In a fluorescence reader, this carrier moves a mirror and lens over the wells. Sizes in mm from the lens axis (x, y) and the top of the slide that carries it (z).
- The slide has four M3 threads, 15 apart in x and 20 in y, centred on y = -35.
- A lead nut drives it ±54 along x. Its nose has an M12x1 thread on the line y = -63, z = 9, and its 10 mm flange stays outside on the +x side. At full travel a motor plate is 40 from the lens axis.
- The beam arrives along x at z = 33. A 20 mm right-angle prism mirror, cemented by its side, turns it down through the lens.
- The lens is 18 across, 5 thick, focal length 150. The wells lie 133 to 142 below z = 0.
- Drive force up to 70 N if it jams. Stray light must be kept low.
- 400 a year.

Lens, mirror, slide and nut have to keep their places to each other, so I cut all their seats in one piece of 6061 and anodise it black against stray light.

The body is 30 mm wide, 90 mm long and 18 mm thick. With the nut's flange it reaches 25 mm toward the motor plate, inside the 40 mm there is. The lens drops into an 18.1 mm seat, 6 mm deep, over a 16 mm hole. Its middle is then at z = 14.5, and the focus falls 135.5 mm below the slide, inside the wells.

A cheek 8 mm thick rises to z = 43 at y = -10. The prism's side is cemented to it, which centres the 20 mm prism on the beam and leaves the light's way in and down open.

The slide screws are sunk 5 mm in counterbores. The nut's threaded hole runs along x through the full width. The underside, which lies on the slide, is milled flat first. With the part turned over on that face, everything else but the thread is milled from above in one set-up.

The part in OpenSCAD (millimetres):

```openscad
// Scan head.

$fn = 96;

DOOR_X = 244;
DECK_Z = 260;
BX = DOOR_X;
BY = -40;
SLIDE_H = 13;
MOTOR_H = 22;
BRIDGE_Z = DECK_Z + SLIDE_H;
BRIDGE_T = 6;
BRIDGE_TOP = BRIDGE_Z + BRIDGE_T;
HEAD_Z = BRIDGE_TOP + SLIDE_H;
HEAD_T = 18;
HEAD_W = 30;
X_SLIDE = [BX, BY - 35];
X_MOTOR = [BX + 98, BY - 63];
BEAM_Z = 325;
PRISM = 20;
CLEAR_3 = 3.4;
SLIDE_HOLES = [15, 20];
eps = 0.01;

nut = X_MOTOR[1] - BY;
slide = X_SLIDE[1] - BY;
cheek = -PRISM / 2;
top = BEAM_Z + PRISM / 2 - HEAD_Z;

outline = [
    [nut - 11, 0], [16, 0], [16, HEAD_T], [cheek, HEAD_T],
    [cheek, top], [cheek - 8, top], [cheek - 8, HEAD_T], [nut - 11, HEAD_T]
];

module corners(size, at = [0, 0]) {
    for (x = [-1, 1], y = [-1, 1])
        translate([at[0] + x * size[0] / 2, at[1] + y * size[1] / 2, 0])
            children();
}

// A bore from the origin down to depth, open at the top.
module drill(d, depth) {
    translate([0, 0, -depth])
        cylinder(d = d, h = depth + eps);
}

// A hole through the plate.
module hole(d) {
    translate([0, 0, -eps])
        cylinder(d = d, h = HEAD_T + 2 * eps);
}

difference() {
    rotate([90, 0, 90])
        linear_extrude(height = HEAD_W, center = true)
            polygon(outline);

    hole(16);
    translate([0, 0, HEAD_T])
        drill(18.1, 6);  // lens seat

    translate([0, nut, MOTOR_H - SLIDE_H])
        rotate([0, 90, 0])
            cylinder(d = 12, h = HEAD_W + 2 * eps, center = true);

    corners(SLIDE_HOLES, [0, slide]) {
        hole(CLEAR_3);
        translate([0, 0, HEAD_T])
            drill(6.5, 5);
    }
}
```
